The wrist end of a data glove needs a finish that keeps the glove from sliding forward and closes its two main panels, palm and back. Measured forward from the wrist joint, the panels end at 13 mm, and a hard electronics housing begins above the hand at 18 mm. The hand is about 59 mm wide and 41 thick at 4 mm, where it is bare, and with the panels on about 70 wide and 38 thick at 17 mm. The wrist bends up to 60 degrees and leans 20 degrees each way. 600 gloves a year are washed after each hire.

The wrist must stay free, so the cuff sits wholly ahead of the joint. It is a tube 13 mm long, from 4 to 17 mm ahead of it. That leaves 1 mm to the housing and laps the palm and back panels by 4 mm for the seam.

I choose rib knit, which stretches over the widest part of the hand and closes again at the wrist. At 1.2 mm it is a firm edge to pull the glove on by.

The section changes from a full oval to a broad, flat one within those 13 mm. The girth grows by only about a tenth, which the rib takes up without a pucker, so a plain tube will do. A cuff that kept level with the panels right to its rear edge would not hold the glove: it would be about 168 mm round inside there, 7 mm more than the hand. So the tube is knitted 145 mm round unstretched, a tenth less than the hand, and sewn to the panels stretched, with a stretch stitch. The program shows it as worn: about 59 x 41 mm inside at the rear, where it draws in onto the bare hand, and 70 x 38 mm in front, over the panels. Being a closed tube, it needs no side seam against the wrist.

CAD program (CadQuery, mm):

```python
"""Cuff, as worn. Its tube is knitted 145 round, and stretches to this form.

x runs toward the fingertips, with the wrist joint at x = -50; y runs toward the thumb, z out of the back of the hand."""

import math
import cadquery as cq

ARCH, ARCH_Y, ARCH_Z = 86, 3, -0.7
STALL_HALF = 10.4
CUFF_X = (-46, -33)
LAP_SINK = 0.55
BACK_SHARE = 0.4  # the back of the hand is flatter than the knuckles
SLEEVE = (  # x, v from, v to, w from, w to, corner, fullness, share of the arch
    (-50, -36, 24, -20, 21, 29, 2.2, 0),
    (-44, -36, 25, -21.5, 19.5, 29, 2.2, 0),
    (-34, -39, 30, -23.5, 13, 28, 2.1, 0.35),
    (-20, -43.6, 40, -24, STALL_HALF, 27, 2.1, BACK_SHARE),
    (-4, -44, 46, -24, STALL_HALF, 27, 2.1, BACK_SHARE),
    (16, -44, 48, -23, STALL_HALF, 26, 2.1, 0.55),
    (27, -45.5, 48, -17, STALL_HALF, 19, 2.4, 0.95),
    (36, -47.2, 48, -12.3, STALL_HALF, 11, 3, 1),
    (42, -47.5, 48, -12, STALL_HALF, 11, 3, 1))
CUFF_SNUG = (1.25, 0.5)  # behind the panels the cuff draws in onto the bare hand: at each side, and above and below
CUFF_ROWS = tuple((x, v0 + CUFF_SNUG[0], v1 - CUFF_SNUG[0], w0 + CUFF_SNUG[1], w1 - CUFF_SNUG[1], *more)
                  for x, v0, v1, w0, w1, *more in SLEEVE[:2]) + SLEEVE[2:]
BINDING_THICK = 1.2


def sin(angle):
    return math.sin(math.radians(angle))


def cos(angle):
    return math.cos(math.radians(angle))


def on_arch(x, v, w=0, share=1):
    """A point v along the arch of the knuckles and w out from it; with share 0 the arch is flat."""
    radius = ARCH / max(share, 1e-4)
    return cq.Vector(x, ARCH_Y + (radius + w) * math.sin(v / radius), ARCH_Z - radius + (radius + w) * math.cos(v / radius))


def between(rows, count):
    """Rows at even steps, on curves that pass through the given ones and never overshoot them."""
    rates = [[(q - p) / (b[0] - a[0]) for p, q in zip(a, b)] for a, b in zip(rows, rows[1:])]
    means = [[2 * p * q / (p + q) if p * q > 0 else 0 for p, q in zip(a, b)] for a, b in zip(rates, rates[1:])]
    slopes, out = [rates[0], *means, rates[-1]], []
    for i in range(count):
        x = rows[0][0] + (rows[-1][0] - rows[0][0]) * i / (count - 1)
        k = min(sum(row[0] <= x for row in rows) - 1, len(rows) - 2)
        h = rows[k + 1][0] - rows[k][0]
        t = (x - rows[k][0]) / h
        out.append([(1 + 2 * t) * (1 - t) ** 2 * a + t * (1 - t) ** 2 * h * p + t * t * (3 - 2 * t) * b + t * t * (t - 1) * h * q
                    for a, b, p, q in zip(rows[k], rows[k + 1], slopes[k], slopes[k + 1])])
    return out


def section(x, v0, v1, w0, w1, corner, fullness, share, count=40):
    """Points round one section: flat above and below, with full round sides."""
    flat, fine = max((v1 - v0) / 2 - corner, 0), []
    for k in range(241):
        c, s = cos(1.5 * k - 90 + 0.01), sin(1.5 * k - 90 + 0.01)
        u, h = (math.copysign(abs(value) ** (2 / fullness), value) for value in (c, s))
        fine.append(cq.Vector(math.copysign(flat, c) + u * ((v1 - v0) / 2 - flat), h * (w1 - w0) / 2, 0))
    fine = [cq.Vector(0, (w0 - w1) / 2, 0), *fine[:-1], cq.Vector(0, (w0 - w1) / 2, 0)]
    run = [0]
    for a, b in zip(fine, fine[1:]):
        run.append(run[-1] + (b - a).Length)
    points = []
    for k in range(count):
        s = run[-1] * k / count
        i = sum(length <= s for length in run) - 1
        p = fine[i] + (fine[i + 1] - fine[i]) * ((s - run[i]) / (run[i + 1] - run[i]))
        points.append(on_arch(x, (v0 + v1) / 2 + p.x, (w0 + w1) / 2 + p.y, share))
    return points


def last(rows, grow=0, past=0):
    """A smooth solid through rows, grown all round by grow; past draws out both ends."""
    rings = [section(*row) for row in between(rows, 14)]
    wires = []
    for i, ring in enumerate(rings):
        before, after, points = rings[max(i - 1, 0)], rings[min(i + 1, len(rings) - 1)], []
        shift = cq.Vector(past * ((i == len(rings) - 1) - (i == 0)), 0, 0)
        for k, at in enumerate(ring):
            out = (ring[(k + 1) % len(ring)] - ring[k - 1]).cross(cq.Vector(1, 0, 0)).normalized()
            run = after[k] - before[k]
            points.append(at + shift + out * (grow * math.hypot(1, run.dot(out) / run.x)))
        edge = cq.Edge.makeSpline(points, periodic=True, parameters=list(range(len(points) + 1)))
        wires.append(cq.Wire.assembleEdges([edge]))
    return cq.Workplane(obj=cq.Solid.makeLoft(wires))


def cloth(rows, grow, thick):
    """Cloth stretched over a last."""
    return last(rows, grow + thick).cut(last(rows, grow, 0.2))


cuff = cloth(CUFF_ROWS, LAP_SINK, BINDING_THICK).intersect(
    cq.Workplane("XY")
    .box(CUFF_X[1] - CUFF_X[0], 140, 140, centered=(False, True, True))
    .translate((CUFF_X[0], 0, 0))
)

result = cuff
```
